Where a drone's cross rail meets a leg, two mirrored shells enclose both tubes. This is one of the shells.

The datum is the point where the tubes' axes cross; both axes lie in the plane between the shells.
- Leg: 22 mm across, running up and inward, 22° from upright. It has a 3.2 mm hole square to the plane, 28 mm up the leg.
- Rail: 20 mm across, level, running inward. It ends 18 mm from the datum and has a 3.2 mm hole square to the plane, 32 mm inward.
- In a hard landing the rail pulls inward with up to 520 N. In flight it presses down with 140 N.
- The grip must take up the tubes' tolerance.
- Outdoors, 0 to 40 °C; 600 a year.

Two half-round channels meeting at an odd angle are slow to mill but easy to mould, so this is glass-filled nylon. The mould parts along the shell's flat face, and the core forms both channels without slides.

That face stops 0.4 mm short of the plane of the tubes' axes. With its mirrored partner there is a 0.8 mm gap, so the bolts squeeze the tubes before the shells touch.

The channels hold 55 mm of leg and the last 26 mm of the rail under a 3.5 mm wall. An M3 bolt passes through each tube, with 9 mm bosses rising to 15 mm as flat seats. Beside the rail this leaves 5 mm of nylon: 520 N over two shells, 3 × 5 mm each, is 17 MPa. One more screw, through a 4 mm web outboard of the leg, closes the side that has no rail.

The part in FreeCAD (millimetres):

```python
"""Leg clamp front. The tubes' axes cross at the origin and lie in the XY plane; +y is up, -x inward."""

import math
import FreeCAD as App
import Part
from FreeCAD import Vector

CLEAR = {3: 3.4, 4: 4.5, 5: 5.5}
LEG_D = 22
SPLAY = 22
TEE_WALL, TEE_WEB, TEE_SPLIT, TEE_BOSS, TEE_BOSS_D, BOLT_HOLE = 3.5, 4, 0.4, 15, 9, 3.2
CLAMP_LEG, CLAMP_RAIL, CLAMP_BOLTS = (-15, 40), 44, (28, 32)
CLAMP_SCREWS = ((17, 13),)
RAIL_D = 20
TAPER = math.tan(math.radians(2))


def turned(x, y, angle):
    c, s = math.cos(math.radians(angle)), math.sin(math.radians(angle))
    return x * c - y * s, x * s + y * c


CLAMP_CROSS_BOLTS = [turned(0, CLAMP_BOLTS[0], SPLAY), (-CLAMP_BOLTS[1], 0)]


def outline(corners, z, inset=0):
    """A wire at height z through convex corners (x, y) or (x, y, radius), moved inward by inset."""
    points, ends, edges = [Vector(c[0], c[1], z) for c in corners], [], []
    for i, (corner, point) in enumerate(zip(corners, points)):
        back, ahead = ((points[j % len(points)] - point).normalize() for j in (i - 1, i + 1))
        half = back.getAngle(ahead) / 2
        middle = (back + ahead).normalize()
        r = corner[2] - inset if len(corner) == 3 else 0
        tip = point + middle * (inset / math.sin(half))
        ends.append((tip + back * (r / math.tan(half)),
                     tip + middle * (r / math.sin(half) - r),
                     tip + ahead * (r / math.tan(half)),
                     r))
    for i, (first, mid, last, r) in enumerate(ends):
        edges.append(Part.LineSegment(ends[i - 1][2], first).toShape())
        if r:
            edges.append(Part.Arc(first, mid, last).toShape())
    return Part.Wire(edges)


def barrels(runs, wall):
    """Barrels along the XY plane: runs are (tube, from, to, angle). With no wall they are the tubes' channels."""
    solids = []
    for d, start, end, angle in runs:
        r, past = d / 2 + wall, 4 if wall else 12
        low = start - past if start else 0
        high = end + past
        profile = [
            Vector(low, 0, 0),
            Vector(high, 0, 0),
            Vector(end if wall else high, r, 0),
            Vector(start if wall else low, r, 0),
        ]
        face = Part.Face(Part.makePolygon(profile + profile[:1]))
        solid = face.revolve(Vector(0, 0, 0), Vector(1, 0, 0), 360)
        solid.rotate(Vector(0, 0, 0), Vector(0, 0, 1), angle)
        solids.append(solid)
    return solids


CLAMP_RUNS = ((LEG_D, *CLAMP_LEG, 90 + SPLAY), (RAIL_D, 0, CLAMP_RAIL, 180))


def clamp_half(runs, web, screws, bolts):
    first, *others = barrels(runs, TEE_WALL)
    half = first.fuse(others)
    half = half.common(Part.makeBox(200, 200, 50, Vector(-100, -100, TEE_SPLIT)))

    plate = Part.makeLoft([
        outline(web, TEE_SPLIT),
        outline(web, TEE_SPLIT + TEE_WEB, TEE_WEB * TAPER),
    ], True, True)
    bosses = [
        Part.makeCone(TEE_BOSS_D / 2, TEE_BOSS_D / 2 - 5 * TAPER, 5, Vector(x, y, TEE_BOSS - 5))
        for x, y in bolts
    ]
    half = half.fuse([plate] + bosses).removeSplitter()

    holes = [Part.makeCylinder(CLEAR[3] / 2, 30, Vector(x, y, -5)) for x, y in screws]
    holes += [Part.makeCylinder(BOLT_HOLE / 2, 30, Vector(x, y, -5)) for x, y in bolts]
    for tool in barrels(runs, 0) + holes:
        half = half.cut(tool)
    return half.removeSplitter()


def make_leg_clamp_front():
    web = [(12, -8), (27, 16, 6), (-3, 34), (-2, 0)]
    return clamp_half(CLAMP_RUNS, web, CLAMP_SCREWS, CLAMP_CROSS_BOLTS)


result = make_leg_clamp_front()
Part.show(result)
```
